We need a raised music desk for a 1:12 Victorian grand: a pierced, carved panel with a lyre in the middle, leaning back as if to hold a score. It is the piece that buyers look at first.

It is glued to a shelf, on a flat middle part that lies 1.8 mm below the side tables; these begin 32.5 mm to either side of the centre line. A slot, 40.4 x 2.0 mm, goes through the shelf's 2 mm thickness. Measured from the slot's centre, two square seats, 2.2 mm wide and 1 mm deep, lie 15.4 mm behind it and 28.5 mm to either side. The case's side walls are 50.5 mm from the centre line, and the lid's edge begins 25 mm behind the slot.

Someone will push the top edge backwards with a finger, with 10 N. The room is dry. Yearly need: 60.

A pierced panel is weak in bending at its foot, so the push should go elsewhere. Two struts join the panel 21 mm up its slope and stand in the rear seats. With 10 N at the top edge, 25 mm high, they carry about 17 N together, or under 3 MPa in their 1.8 mm square feet. A tab, 40 x 1.6 mm, takes the shear in the slot. The push also lifts the tab with about 16 N, so the desk holds only when glued: over the tab's two long faces, 160 mm² together, that is 0.1 MPa. The glue must fill the 0.2 mm gaps round the tab and under the struts' feet.

The panel is 2 mm thick, 28 mm tall and leans back 28 degrees, which keeps it well clear of the lid. Raised scrolls of 0.8 to 1.2 mm radius run between the openings, and three 1.2 mm strings mark the lyre.

Resin printing gives this carving without tools. The piece stands on its tab in the printer. The struts' feet end 1.2 mm higher and the panel's foot 2 mm higher, so both need short supports, trimmed flush afterwards. The shelf hides their marks, and no support scars the scrolls.

The model, in FreeCAD:

```python
"""Music desk.

The origin lies on the shelf's top, at the tab's front face, 0.8 mm in front of the slot's centre; x runs to the back and z up.
DESK_X and STRUT_X both count from one line near the piano's front.
"""

import FreeCAD as App
import Part
from FreeCAD import Vector
from math import cos, pi, radians, sin

TRAY_T = 2
DESK_X, DESK_LEAN, DESK_T = 23.8, 28, 2
DESK_TAB_W, DESK_TAB_T, STRUT_SEAT = 40, 1.6, 0.8
STRUT_Y, STRUT_UP, STRUT_X, STRUT_T = 28.5, 21, 40, 1.8
DESK_LOBES = [[(31, 0), (31, 3.5), (31.4, 7), (28.4, 11.6)],
              [(28.4, 11.6), (31.4, 16), (31.4, 22), (26, 25.8), (20, 25.4), (14.6, 24.4)],
              [(14.6, 24.4), (14.4, 26.8), (11, 27.8), (5.4, 27.4)], [(5.4, 27.4), (3, 28.2), (0, 28.4)]]
DESK_HOLES = [[(3.2, 10.6), (8.2, 10.2), (7.2, 14), (3.6, 17)], [(3.8, 4), (7.2, 4), (6.8, 6.2), (4.2, 6.2)],
              [(13.4, 3.4), (21.6, 3.4), (21.4, 6.4), (19.8, 8.4)], [(22.6, 7.8), (28.2, 7), (26.4, 10)],
              [(24.4, 3.2), (28, 3.2), (27.6, 5), (24.6, 5.2)], [(10, 22), (19, 20.4), (19.4, 22.6), (12, 23.4)],
              [(21, 22.8), (21.4, 20.4), (25.2, 19.4), (24.8, 15.4), (28.2, 16.4), (28.4, 21), (25.6, 23)],
              [(6.6, 20.6), (11, 15), (10.4, 18.6)], [(16.4, 10.4), (22, 12.6), (19.4, 14.6), (17.4, 17.6)]]
DESK_EYES = [(23.8, 6.4, 3.6), (4.6, 5, 3)]  # openings on the middle line: height, width, depth
DESK_SCROLLS = [
    (1.2, [(5, 25.4), (4.6, 21), (7.6, 16.4), (9.8, 11), (8.8, 4.6)]),
    (0.9, [(9.6, 25.8), (8.2, 24), (8.8, 21.8), (12.4, 17), (13, 10), (11.6, 4.2)]),
    (1, [(14.6, 19), (15.8, 14), (14.8, 8.6)]),
    (1.2, [(15.6, 23.4), (22, 24.2), (27, 24), (30, 19.6), (28.6, 14.4), (25, 13.2)]),
    (0.9, [(23, 17.6), (20.8, 19), (19.4, 16.8)]),
    (0.9, [(16.6, 7.8), (20, 10), (25.6, 11), (29.4, 8), (29.6, 4.4)]),
    (0.8, [(22.8, 4.2), (23.6, 6.2), (26.6, 6.2)])]
DESK_KNOBS = [(12.6, 25.8, 1.5), (24.2, 13.4, 1.7), (23.4, 17.2, 1.4), (5.6, 8.2, 1.7), (2, 8.2, 1.6)]  # place, radius
HOLE_CORNER, SCROLL_SUNK, SCROLL_END, KNOB_SUNK = 0.4, 0.3, 0.1, 0.1
STRINGS, STRING_PITCH, STRING_D, STRING_FROM, STRING_L = 3, 1.7, 1.2, 8.8, 12.6
SIDES = (-1, 1)


def spline(points):
    curve = Part.BSplineCurve()
    curve.interpolate(points)
    return curve.toShape()


def desk_panel():
    """The pierced panel, lying with its carved face at z = 0: scrolls round a lyre."""
    through = Vector(0, 0, -DESK_T)
    outline = [spline([Vector(x, y, 0) for x, y in lobe]) for lobe in DESK_LOBES]
    top, corner = Vector(*DESK_LOBES[-1][-1], 0), Vector(*DESK_LOBES[0][0], 0)
    outline += [Part.makeLine(top, Vector(0, 0, 0)), Part.makeLine(Vector(0, 0, 0), corner)]
    panel = Part.Face(Part.Wire(outline)).extrude(through)
    for hole in DESK_HOLES:
        polygon = Part.makePolygon([Vector(x, y, 0) for x, y in [*hole, hole[0]]])
        opening = Part.Face(polygon).extrude(through)
        corners = [e for e in opening.Edges if abs(e.Vertexes[0].Z - e.Vertexes[1].Z) > DESK_T / 2]
        panel = panel.cut(opening.makeFillet(HOLE_CORNER, corners))
    for height, width, depth in DESK_EYES:
        # the half on this side of the middle line
        arc = Part.Ellipse(Vector(0, height, 0), width / 2, depth / 2).toShape(-pi / 2, pi / 2)
        chord = Part.makeLine(Vector(0, height + depth / 2, 0), Vector(0, height - depth / 2, 0))
        panel = panel.cut(Part.Face(Part.Wire([arc, chord])).extrude(through))
    for r, points in DESK_SCROLLS:
        points = [Vector(x, y, -SCROLL_SUNK) for x, y in points]
        path = Part.Arc(*points).toShape() if len(points) == 3 else spline(points)
        tangent = path.tangentAt(path.FirstParameter)
        profile = Part.Wire(Part.makeCircle(r))
        profile.Placement = App.Placement(points[0], App.Rotation(Vector(0, 0, -1), Vector(), tangent, "ZXY"))
        panel = panel.fuse(Part.Wire(path).makePipeShell([profile], True, False))
        for end in (points[0], points[-1]):
            panel = panel.fuse(Part.makeSphere(r + SCROLL_END, end))
    for x, y, r in DESK_KNOBS:
        panel = panel.fuse(Part.makeSphere(r, Vector(x, y, -KNOB_SUNK)))
    panel = panel.fuse(panel.mirror(Vector(0, 0, 0), Vector(1, 0, 0))).removeSplitter()
    for i in range(STRINGS):
        x = (i - (STRINGS - 1) / 2) * STRING_PITCH
        string = Part.makeCylinder(STRING_D / 2, STRING_L, Vector(x, STRING_FROM + STRING_L, 0), Vector(0, -1, 0))
        panel = panel.fuse(string)
    return panel.removeSplitter()


lean = radians(DESK_LEAN)
face = App.Placement(
    Vector(0, 0, 0),
    App.Rotation(Vector(0, -1, 0), Vector(sin(lean), 0, cos(lean)), Vector(-cos(lean), 0, sin(lean)), "ZXY"),
)
head = [face.multVec(Vector(0, STRUT_UP + way * STRUT_T, -DESK_T / 2)) for way in (1, -1)]
front, back = STRUT_X - DESK_X - STRUT_T / 2, STRUT_X - DESK_X + STRUT_T / 2

desk = desk_panel()
desk.Placement = face
desk = desk.cut(Part.makeBox(2 * STRUT_X, 2 * STRUT_X, TRAY_T, Vector(-STRUT_X, -STRUT_X, -TRAY_T)))
desk = desk.fuse(Part.makeBox(DESK_TAB_T, DESK_TAB_W, TRAY_T, Vector(0, -DESK_TAB_W / 2, -TRAY_T)))
# two struts, with upright feet
for side in SIDES:
    profile = [(front, 0), (front, -STRUT_SEAT), (back, -STRUT_SEAT), (back, 0), *[(p.x, p.z) for p in head]]
    points = [Vector(x, side * STRUT_Y - STRUT_T / 2, z) for x, z in profile]
    strut = Part.Face(Part.makePolygon([*points, points[0]])).extrude(Vector(0, STRUT_T, 0))
    desk = desk.fuse(strut)

result = desk.removeSplitter()
Part.show(result)
```
